- Spans a cabinet's chassis and carries three live bars on insulators and the ends of two breaker rails.
- Coordinates in mm: x from the cabinet's centre, y up from the bridge's centreline, z forward from the cabinet's back.
- Uprights: 24 wide at x = ±154, front face at z = 20, each with M5 studs at y = ±8.5.
- Insulators: 30 diameter, seated at z = 50, M6 screws from behind at x = -35, 0 and 35.
- Rail carriers: caps 30.4 wide inside that sit over the bridge at x = ±124. Each is clamped to its upper side by two M4 screws, at x = ±115 and ±133, z = 42.5.
- Loads: a 150 N push toward the wall anywhere. In a fault, 175 N sideways on an outer insulator, 27.5 in front of its seat.
- It must earth the carriers.
- 3,000 needed yearly.

The push at midspan sets the section: 150 × 282 / 4 = 10,575 N·mm. A flat strip 30 × 2 would see 529 MPa. I fold a 12 mm lip down each long edge, and the stress at the centre insulator hole falls to 78 MPa, against 120 allowed for DC01.

The blank is turret punched from 2 mm sheet and folded into a beam 30 wide on two legs 30 high, with feet 22 long. Notches of 4.2 keep lips and legs apart where their bends meet. The feet have 6 mm holes for the M5 studs, and the insulator holes are 7 for M6, so the chassis can be lined up before it is tightened.

The upper lip also takes the carriers' screws. Its four M4 holes are drilled and tapped after bending, in a jig, so that errors of the fold don't move them. The bridge is powder coated with its M4 threads masked. Serrated washers under the screw heads cut through the carriers' powder, and the screws make the earth contact with the bridge in the bare threads. Serrated nuts on the M5 studs cut through the powder on the feet and earth the bridge to the uprights.

The part in FreeCAD (millimetres):

```python
"""Bus bridge. Here z = 0 is its front face, 50 in front of the cabinet's back."""

import FreeCAD as App
import Part
from FreeCAD import Vector

CHASSIS_T = 2
CHASSIS_MID = CHASSIS_T / 2
BRIDGE_RELIEF = 4.2  # notch where two bends meet
UPRIGHT_X, UPRIGHT_Z = 154, 20
BRIDGE_L, BRIDGE_W, BRIDGE_Z, BRIDGE_LIP, BRIDGE_FOOT = 284, 30, 50, 12, 22
BRIDGE_H = BRIDGE_Z - UPRIGHT_Z
FOOT_HOLE = 6
BUS_FEET = (-8.5, 8.5)
SADDLE_TAP, SADDLE_SCREW_PITCH, SADDLE_SCREW_Z = 4, 18, 42.5
RAIL_X = 124
SADDLE_SCREW_XS = [x + k * SADDLE_SCREW_PITCH / 2 for x in (-RAIL_X, RAIL_X) for k in (-1, 1)]
POLE_PITCH = 35
BOLT_HOLE = 7


def mirrored(half):
    return [(-u, v) for u, v in reversed(half)] + half


def channel_line(width, depth, t):
    """A channel whose web has its outer face on z = 0."""
    return mirrored([((width - t) / 2, -t / 2), ((width - t) / 2, -depth)])


BRIDGE_LINE = mirrored([(BRIDGE_L / 2 - CHASSIS_MID, -CHASSIS_MID), (BRIDGE_L / 2 - CHASSIS_MID, CHASSIS_MID - BRIDGE_H),
                        (BRIDGE_L / 2 + BRIDGE_FOOT, CHASSIS_MID - BRIDGE_H)])
LIP_LINE = channel_line(BRIDGE_W, BRIDGE_LIP, CHASSIS_T)


def strip_side(points, radius, offset):
    """One side of a strip with square bends: its edges, start and end."""
    directions = [(b - a).normalize() for a, b in zip(points, points[1:])]
    normals = [Vector(0, -1, 0).cross(d) for d in directions]
    start = last = points[0] + normals[0] * offset
    edges = []
    for i in range(1, len(points) - 1):
        corner, d_in, d_out = points[i], directions[i - 1], directions[i]
        centre = corner + (d_out - d_in) * radius
        side_radius = radius - offset * normals[i - 1].dot(d_out)
        bend_start = corner - d_in * radius + normals[i - 1] * offset
        bend_mid = centre + (d_in - d_out).normalize() * side_radius
        bend_end = corner + d_out * radius + normals[i] * offset
        edges.append(Part.LineSegment(last, bend_start).toShape())
        edges.append(Part.Arc(bend_start, bend_mid, bend_end).toShape())
        last = bend_end
    end = points[-1] + normals[-1] * offset
    edges.append(Part.LineSegment(last, end).toShape())
    return edges, start, end


def folded(line, width, t):
    """A strip bent along its middle line."""
    points = [Vector(u, -width / 2, v) for u, v in line]
    edges_a, start_a, end_a = strip_side(points, 1.5 * t, t / 2)
    edges_b, start_b, end_b = strip_side(points, 1.5 * t, -t / 2)
    outline = Part.Wire(edges_a + [Part.LineSegment(end_a, end_b).toShape()]
                        + edges_b[::-1] + [Part.LineSegment(start_b, start_a).toShape()])
    return Part.Face(outline).extrude(Vector(0, width, 0))


def tray_sides(line, width, span, t, relief):
    """Two opposite sides of a tray, relieved where their bends meet its corners."""
    size = 2 * BRIDGE_L
    below = Part.makeBox(size, size, size, Vector(-size / 2, -size / 2, -relief - size))
    return folded(line, width, t).common(below).fuse(folded(line, span - 2 * relief, t))


def bridge(feet):
    """A lipped beam on two legs, with stud holes in its feet."""
    sides = tray_sides(BRIDGE_LINE, BRIDGE_W, BRIDGE_W, CHASSIS_T, BRIDGE_RELIEF)
    lips = folded(LIP_LINE, BRIDGE_L - 2 * BRIDGE_RELIEF, CHASSIS_T)
    lips.rotate(Vector(0, 0, 0), Vector(0, 0, 1), 90)
    beam = sides.fuse(lips).removeSplitter()
    for x in (-UPRIGHT_X, UPRIGHT_X):
        for y in feet:
            beam = beam.cut(Part.makeCylinder(FOOT_HOLE / 2, BRIDGE_H, Vector(x, y, -BRIDGE_H)))
    return beam


beam = bridge(BUS_FEET)
for x in (-POLE_PITCH, 0, POLE_PITCH):
    beam = beam.cut(Part.makeCylinder(BOLT_HOLE / 2, BRIDGE_H, Vector(x, 0, -BRIDGE_H)))
for x in SADDLE_SCREW_XS:
    beam = beam.cut(Part.makeCylinder(SADDLE_TAP / 2, CHASSIS_T,
                                      Vector(x, BRIDGE_W / 2, SADDLE_SCREW_Z - BRIDGE_Z), Vector(0, -1, 0)))

result = beam.removeSplitter()
Part.show(result)
```
